This is the arm of a seed drone, 160 a year: it carries a pair of rotors whose common axis lies 425.4 mm from the shoulder of the folding root, and a gust there pulls up with 140 N. The root enters it with a spigot 42 mm long that has a level cross hole for 4 mm rivets 27 mm from the shoulder, and two 8 mm wide clamps, centred at 333.4 and 379.4 mm, hold the motor pod upright, each by a 3 mm pin from above; spigot and clamps will be cut to suit the arm. Four 3.5 mm and two 2 mm wires run along it, the pod is 48 mm high inside, its electronics begin 399 mm from the shoulder, the arm's own bending frequency must stay below the rotors' slowest hover speed, and every gram costs flight time.

Bending is greatest where the spigot ends: 140 N x 0.383 m = 54 N m. A stock 6061 tube of 34.925 mm with a 0.9 mm wall has a section modulus of 798 mm³, so it sees 67 MPa against a yield of about 240. A 25.4 mm tube of the same wall would also hold, at 131 MPa, but would bend 2.7 times as far. The larger tube weighs about 100 g, fits the pod and leaves a 33 mm bore for the wires. Held rigidly at the spigot, it gives 51 N/mm at the rotor axis, which with about 1.2 kg of pod and rotors makes 33 Hz; hinge and body yield too and bring the arm's bending down to 23 to 27 Hz, a quarter under the slowest hover. A thicker wall would eat into that margin.

Sawn to 385.4 mm, it ends 2 mm past the outer clamp and 14 mm short of the electronics. All six wires pass its inner edge there, and vibration can chafe them through to the metal on an edge left sharp by the saw: so it has a 0.3 mm chamfer, a third of the wall, and the holes are deburred inside. The 4.1 mm rivet holes go through both sides at mid-height, where upward bending causes least stress. The two 3 mm pin holes pierce the top wall only. All are drilled in one jig, because they decide whether the rotors stand upright. Powder coating protects the outside.

CAD program (CadQuery, mm):

```python
"""Arm tube, drawn along z from the root's shoulder at z = 0; -x is up."""

import math
import cadquery as cq

BIG_RIVET_HOLE = 4.1
ROTOR_PITCH = 900
ROTOR_R = ROTOR_PITCH / math.sqrt(2)
HINGE_R = 200
KNUCKLE_FRONT = 11
ARM_RIVET_X = 38
ARM_D, ARM_WALL = 34.925, 0.9  # this wall puts the arms' bending at 23 to 27 Hz, a quarter under the slowest hover
CLAMP_XS = (-46, -92)
SPRING_PIN_D = 3
TUBE_END = -40
EDGE_BREAK = 0.3  # on the inner edge that the wires pass at the pod; the holes are deburred inside too
ARM_L = round(ROTOR_R + TUBE_END - HINGE_R - KNUCKLE_FRONT, 1)

rivet_hole = (
    cq.Workplane("XZ", origin=(0, 0, ARM_RIVET_X - KNUCKLE_FRONT))
    .circle(BIG_RIVET_HOLE / 2)
    .extrude(ARM_D, both=True)
)
pin_holes = (
    cq.Workplane("YZ", origin=(-ARM_D / 2, 0, 0))
    .pushPoints([(0, ARM_L - TUBE_END + x) for x in CLAMP_XS])
    .circle(SPRING_PIN_D / 2)
    .extrude(2 * ARM_WALL)
)

arm = (
    cq.Workplane("XY")
    .circle(ARM_D / 2)
    .circle(ARM_D / 2 - ARM_WALL)
    .extrude(ARM_L)
    .faces(">Z")
    .edges(cq.selectors.RadiusNthSelector(0))
    .chamfer(EDGE_BREAK)
    .cut(rivet_hole)
    .cut(pin_holes)
)

result = arm
```
